We need a rail that guides a sliding lid and holds it down. One sits along the front edge of a chamber's top plate and one along the rear. The same part must serve both, turned round: 600 a year.

Datum: midway between the plate's two dowels, on its long edge and top face. The edge is free for 89 mm each way.

- Dowels: 2 mm, standing 2 mm up, at ±81 mm, 2 mm in.
- M1.6 screws from below: 2.2 mm up, at ±25 and ±75 mm, 2.25 mm in.
- Lid: flank 4 mm in, with a groove 1.8 mm deep, 2.3 to 4.7 mm up. Play: 0.15 mm at the flank, 0.2 mm above and below. Wide open, it starts 52 mm right (front: 62 mm).
- Rear only: a leaf spring, 23 x 2 mm high, backed 1 mm in and centred 58 mm right, presses the flank.

A 5 N push down on the open lid lifts each rail with up to 7 N. Expect ethanol wipes.

The rail has to hold small gaps to the lid, so it is milled from 6061 bar and anodised against wear and ethanol. An extruded section would still need its holes and spring pocket milled.

The section is a foot with a tongue on top. The foot is 3.85 mm wide, which leaves 0.15 mm to the lid's flank. The tongue is 2 mm thick, from 2.5 to 4.5 mm up, and enters the groove by 1.5 mm. It stops 0.3 mm short of the groove's floor, so the foot does the sideways guiding.

At 170 mm long, the rail still holds 85 - 52 = 33 mm of the open lid at the rear and 23 mm at the front.

A 2.02 mm hole and a slot, 2.02 mm wide and 2.3 mm long, take the dowels, which set the gauge. With two round holes, the 162 mm pitches of rail and plate could differ by only 0.02 mm, and ordinary milling does not hold that: some rails would not go on. The slot lies along the rail, so the pitches may differ by 0.15 + 0.01 = 0.16 mm either way; it sets the gauge just as well. The M1.6 threads are blind, 3.3 mm deep, so the top stays closed.

The spring's pocket is 2.2 mm deep and ends 0.3 mm below the tongue. A 17 mm window lets the leaf's crown out, while the closed ends keep its tips in. In the front rail the pocket stays empty.

CAD program (build123d, mm):

```python
"""Rail. The outer face lies on y = 0, and the lip points to +y."""

from build123d import *

WIDTH = 110
EDGE = 0.4
M16 = 1.6
M16_DEPTH = 3.3
LID_W = 102
RAIL_X, RAIL_L, RAIL_W, RAIL_H, RAIL_R, LIP_T = 19, 170, 5.5, 4.5, 2.5, 2
SIDE_PLAY = 0.15
RAIL_FOOT = (WIDTH - LID_W) / 2 - SIDE_PLAY
RAIL_HOLES, RAIL_HOLE_IN = (-75, -25, 25, 75), 2.25
DOWEL_SEAT = 2.02
DOWEL_SLOT = 2.3  # one seat is longer, as the pitches of rail and plate differ
DOWEL_XS = (-81, 81)
DOWEL_IN = 2
DRAG_X, DRAG_POCKET, DRAG_WINDOW, DRAG_BACK, DRAG_DEEP = 77, (26, 2), 17, 1, 2.2  # a leaf in the rear rail brakes the lid

with BuildPart() as rail:
    with BuildSketch() as outline:
        Rectangle(RAIL_L, RAIL_W, align=(Align.CENTER, Align.MIN))
        fillet(outline.vertices().group_by(Axis.Y)[0], RAIL_R)
    extrude(amount=RAIL_H)
    chamfer([e for e in rail.edges().filter_by(Plane.XY) if e.center().Y < RAIL_W], EDGE)
    with Locations((0, RAIL_FOOT, 0)):
        Box(RAIL_L, RAIL_W, RAIL_H - LIP_T, align=(Align.CENTER, Align.MIN, Align.MIN), mode=Mode.SUBTRACT)
    with Locations(*[(x, RAIL_HOLE_IN) for x in RAIL_HOLES]):
        Hole(M16 / 2, M16_DEPTH)
    with Locations((DOWEL_XS[0], DOWEL_IN)):
        Hole(DOWEL_SEAT / 2, M16_DEPTH)
    with BuildSketch(), Locations((DOWEL_XS[1], DOWEL_IN)):
        SlotOverall(DOWEL_SLOT, DOWEL_SEAT)
    extrude(amount=M16_DEPTH, mode=Mode.SUBTRACT)
    with BuildSketch(), Locations((RAIL_X - DRAG_X, DRAG_BACK + DRAG_POCKET[1] / 2)):
        SlotOverall(*DRAG_POCKET)
        with Locations((0, 0.75 * DRAG_POCKET[1])):
            SlotOverall(DRAG_WINDOW, DRAG_POCKET[1])
    extrude(amount=DRAG_DEEP, mode=Mode.SUBTRACT)

result = rail.part
```
